- Bottom cover of a drone's computer housing. It also carries a fan and two sensors that look down. Datum: craft centre, z above the floor, nose -y, mm.
- Housing: rim at z = 33, M2.5 screws from below at (±8, 39) and (±35, -60). It is 84 wide at the nose, 62 aft, from y = -68 to 44.
- Fan: 30 x 30 x 6, centred at (7, -4), plain 2.4 holes on a 24 square for 2.9 tapping screws from below. It draws air from below; heat sink fins end above it at z = 36.
- Range sensor: two 17.6 barrels at (5, -56) and (23, -56), ears at z = 34, screws 12.5 aft of each.
- Flow sensor: 8 barrel at (-15, -45), board at z = 34, screws 7.5 each side.
- Nothing below z = 15. Parts weigh under 20 g.
- Needed: 500 a year.

The fins fix the floor. A 6 mm fan on a floor whose top is at z = 29.5 ends 0.5 mm below them. The front is therefore a shallow tub, 2.5 mm thick underneath, down to z = 27. Behind y = 16 nothing needs the depth, and a flat 1.5 mm lid closes the housing.

Posts, openings and two levels in one piece suit printing in PA12 at this volume.

Four 5 mm posts lift the sensors' ears to z = 34, with 1.75 mm pilots for tapping screws. The barrels look out through a long opening 18.2 mm wide and a round one of 8.6 mm. A rim round the flow sensor reaches down to z = 24.6, well above the limit.

Five slots, 3.2 mm wide, feed the fan. The front housing screws sit in wells 5.2 mm wide, so their heads bear on the 1.5 mm left at the top of each boss and the same short screw serves front and rear.

The model, in build123d:

```python
"""Sensor tray. Closes the housing underneath and carries the fan and the two downward sensors."""

from build123d import *

M3_CLEAR = 3.2
M25_CLEAR = 2.7
TAPPING_PILOT = 1.75
MAIN_HALF = 31
HOUSE_TAIL = 44
HOUSE_NOSE = -68
HOUSE_FLARE = (-28, -54)
HOUSE_WING = 42
HOUSE_Z = 33
HOUSE_WALL = 2.5
TRAY_SCREWS = [(s * x, y) for s in (-1, 1) for x, y in ((8, 39), (35, -60))]
TRAY_Z = 27
TRAY_TAIL = 16
LID_T = 1.5
HOUSE_BOSS_D = 7
SINK_X = 7
FAN_AT = (SINK_X, -4)
FAN_PITCH = 24
RANGE_AT = (14, -56)
RANGE_PITCH = 18
RANGE_D = 17.6
RANGE_EAR_Y = 12.5
FLOW_AT, FLOW_HOOD, FLOW_PITCH = (-15, -45), (16, 14, 2.4), 15
SENSOR_SEAT = 34  # top of the sensors' bosses
UP = (Align.CENTER, Align.CENTER, Align.MIN)


def square(a, b, centre=(0, 0)):
    return [(centre[0] + sx * a / 2, centre[1] + sy * b / 2) for sx in (-1, 1) for sy in (-1, 1)]


FAN_SCREWS = square(FAN_PITCH, FAN_PITCH, FAN_AT)
RANGE_EYES = [(RANGE_AT[0] + s * RANGE_PITCH / 2, RANGE_AT[1]) for s in (-1, 1)]
RANGE_SCREWS = [(x, y + RANGE_EAR_Y) for x, y in RANGE_EYES]
FLOW_SCREWS = [(FLOW_AT[0] + s * FLOW_PITCH / 2, FLOW_AT[1]) for s in (-1, 1)]


def outline(corners):
    """A polygon of corners (x, y) or (x, y, radius)."""
    with BuildSketch() as sketch:
        with BuildLine():
            Polyline([c[:2] for c in corners], close=True)
        make_face()
        for x, y, radius in (c for c in corners if len(c) > 2 and c[2]):
            fillet(sketch.vertices().sort_by_distance((x, y, 0))[0], radius)
    face = sketch.face()
    return face if face.normal_at().Z > 0 else -face


def both_sides(half, across="x"):
    """The corners of a symmetric outline from those of one half."""
    other = [(-c[0], *c[1:]) if across == "x" else (c[0], -c[1], *c[2:]) for c in reversed(half) if c[across == "y"]]
    return half + other


def pegs(places, diameter, z_from, z_to, mode=Mode.ADD):
    with Locations([(x, y, min(z_from, z_to)) for x, y in places]):
        Cylinder(diameter / 2, abs(z_to - z_from), align=UP, mode=mode)


def housing_plan(inset=0, tail=HOUSE_TAIL):
    side, wing = MAIN_HALF - inset, HOUSE_WING - inset
    return outline(both_sides([(wing, HOUSE_NOSE + inset, 8 - inset), (wing, HOUSE_FLARE[1] - inset * 0.2, 12 - inset), (side, HOUSE_FLARE[0] - inset * 0.2, 20 + inset), (side, tail - inset, 3 - inset)]))


floor, lid = TRAY_Z + HOUSE_WALL, HOUSE_Z - LID_T
front = [p for p in TRAY_SCREWS if p[1] < 0]
with BuildPart() as tray:
    extrude(Pos(0, 0, TRAY_Z) * housing_plan(tail=TRAY_TAIL), HOUSE_Z - TRAY_Z)
    extrude(Pos(0, 0, lid) * housing_plan(), LID_T)
    extrude(Pos(0, 0, floor) * housing_plan(HOUSE_WALL, TRAY_TAIL), HOUSE_Z - floor, mode=Mode.SUBTRACT)
    pegs(front, HOUSE_BOSS_D, floor, HOUSE_Z)
    pegs(front, 5.2, TRAY_Z, lid, Mode.SUBTRACT)
    pegs(TRAY_SCREWS, M25_CLEAR + 0.2, lid, HOUSE_Z, Mode.SUBTRACT)
    with BuildSketch(Plane.XY.offset(TRAY_Z)):
        with Locations(FLOW_AT):
            RectangleRounded(*FLOW_HOOD[:2], 2)
    extrude(amount=-FLOW_HOOD[2])
    pegs(RANGE_SCREWS + FLOW_SCREWS, 5, floor, SENSOR_SEAT)
    pegs(RANGE_SCREWS + FLOW_SCREWS, TAPPING_PILOT, floor - 1.2, SENSOR_SEAT, Mode.SUBTRACT)
    with BuildSketch(Plane.XY.offset(floor)):
        with Locations(RANGE_AT):
            SlotCenterToCenter(RANGE_PITCH, RANGE_D + 0.6)
        with Locations(FLOW_AT):
            Circle(4.3)
        with Locations(FAN_SCREWS):
            Circle(M3_CLEAR / 2 + 0.1)
        for x, length in ((-10, 17), (-5, 25), (0, 27), (5, 25), (10, 17)):  # the fan's inlet
            with Locations((FAN_AT[0] + x, FAN_AT[1])):
                SlotOverall(length, 3.2, rotation=90)
    extrude(amount=-HOUSE_WALL - FLOW_HOOD[2], mode=Mode.SUBTRACT)

result = tray.part
```
